Magnet blocks hang under a robot that drives on steel walls, and this part shields them from below and holds the resin in which they are potted. Heights are from the underside of the steel yoke, which is 220 long, 95 wide and 10 thick. The blocks reach 20 mm down and fill up to 201.4 × 90 mm. Two M6 threads in each end of the yoke lie 5 mm up and 30 either side of the middle. Rails 2 mm thick are welded along both long edges, flush with the yoke's sides. They reach 21.8 mm down, and their undersides rise at 25° over the last 9 mm at each end. The wall comes as near as 27 mm down under load, and every millimetre of gap costs pull. Rain, grit and weld caps pass beneath. 150 a year.

The floor lies in the magnets' working gap, so it must be thin and must not carry flux. That rules out plain steel and leads to 304 stainless, 1 mm thick, laser-cut and bent. It also welds to the rails.

One strip 91 mm wide forms the whole part: down one end, along a ramp, flat under the blocks, and up again. With the rails on its edges it becomes a pan. The inside floor runs 0.3 mm below the blocks, and the outside is 21.3 mm down, so the rails stand 0.5 mm proud and take the knocks.

The ends ramp at 25° over 9 mm to follow the rails. Bends have a 2 mm inside radius. The end walls rise 3 mm past the top of the yoke, which leaves 4.7 mm of metal above each 6.6 mm screw hole. Stopping level with the yoke would leave 1.7.

CAD program (FreeCAD, mm):

```python
"""Magnet cover."""

import math
import FreeCAD as App
import Part
from FreeCAD import Vector

CLEAR = {2.5: 2.9, 3: 3.4, 4: 4.5, 5: 5.5, 6: 6.6, 8: 9, 10: 11, 12: 13.5}
YOKE_LENGTH = 220
YOKE_WIDTH = 95
YOKE_THICK = 10
YOKE_END_BOLTS = 60
MAGNET = (25, 90, 20)
MAGNET_COVER = 1
SKID_THICK = 2
SKID_RAMP = 9
SKID_ANGLE = 25


def rounded_outline(points):
    """A face through (point, corner radius) pairs."""
    corners = []
    for i, (p, radius) in enumerate(points):
        if not radius:
            corners.append((p, p, p))
            continue
        back = (points[i - 1][0] - p).normalize()
        ahead = (points[(i + 1) % len(points)][0] - p).normalize()
        half = back.getAngle(ahead) / 2
        reach = radius / math.tan(half)
        middle = (back + ahead).normalize() * (radius / math.sin(half) - radius)
        corners.append((p + back * reach, p + middle, p + ahead * reach))
    edges = []
    for i, (start, middle, end) in enumerate(corners):
        if points[i][1]:
            edges.append(Part.Arc(start, middle, end).toShape())
        edges.append(Part.LineSegment(end, corners[(i + 1) % len(corners)][0]).toShape())
    return Part.Face(Part.Wire(edges))


def folded(path, thickness, radius):
    """The section, in XZ, of a sheet whose outside follows the path and whose bends all turn left."""
    path = [Vector(x, 0, z) for x, z in path]
    ways = [(b - a).normalize() for a, b in zip(path, path[1:])]
    normals = [Vector(-w.z, 0, w.x) for w in ways]
    shifts = [normals[0], *((a + b) * (1 / (1 + a.dot(b))) for a, b in zip(normals, normals[1:])), normals[-1]]
    inside = [p + s * thickness for p, s in zip(path, shifts)]
    return rounded_outline([(path[0], 0), *((p, radius + thickness) for p in path[1:-1]), (path[-1], 0), (inside[-1], 0), *((p, radius) for p in inside[-2:0:-1]), (inside[0], 0)])


MAGNET_COVER_TOP, MAGNET_COVER_FLOOR = YOKE_THICK + 3, -MAGNET[2] - MAGNET_COVER - 0.3
MAGNET_COVER_HALF, MAGNET_COVER_BEND = YOKE_WIDTH / 2 - SKID_THICK, 2


def magnet_cover_path(top=MAGNET_COVER_TOP, floor=MAGNET_COVER_FLOOR):
    """Down one end and a ramp, flat under the blocks, and up a ramp and the other end."""
    end = YOKE_LENGTH / 2 + MAGNET_COVER
    half = [(end - SKID_RAMP, floor), (end, floor + SKID_RAMP * math.tan(math.radians(SKID_ANGLE))), (end, top)]
    return [(-x, z) for x, z in half[::-1]] + half


def make_magnet_cover():
    section = folded(magnet_cover_path(), MAGNET_COVER, MAGNET_COVER_BEND)
    section.translate(Vector(0, MAGNET_COVER_HALF, 0))
    cover = section.extrude(Vector(0, -2 * MAGNET_COVER_HALF, 0))
    # each drill passes through both ends
    reach = YOKE_LENGTH / 2 + MAGNET_COVER + 0.5
    drills = [Part.makeCylinder(CLEAR[6] / 2, 2 * reach, Vector(-reach, y * YOKE_END_BOLTS / 2, YOKE_THICK / 2), Vector(1, 0, 0)) for y in (-1, 1)]
    return cover.cut(drills)


result = make_magnet_cover()
Part.show(result)
```
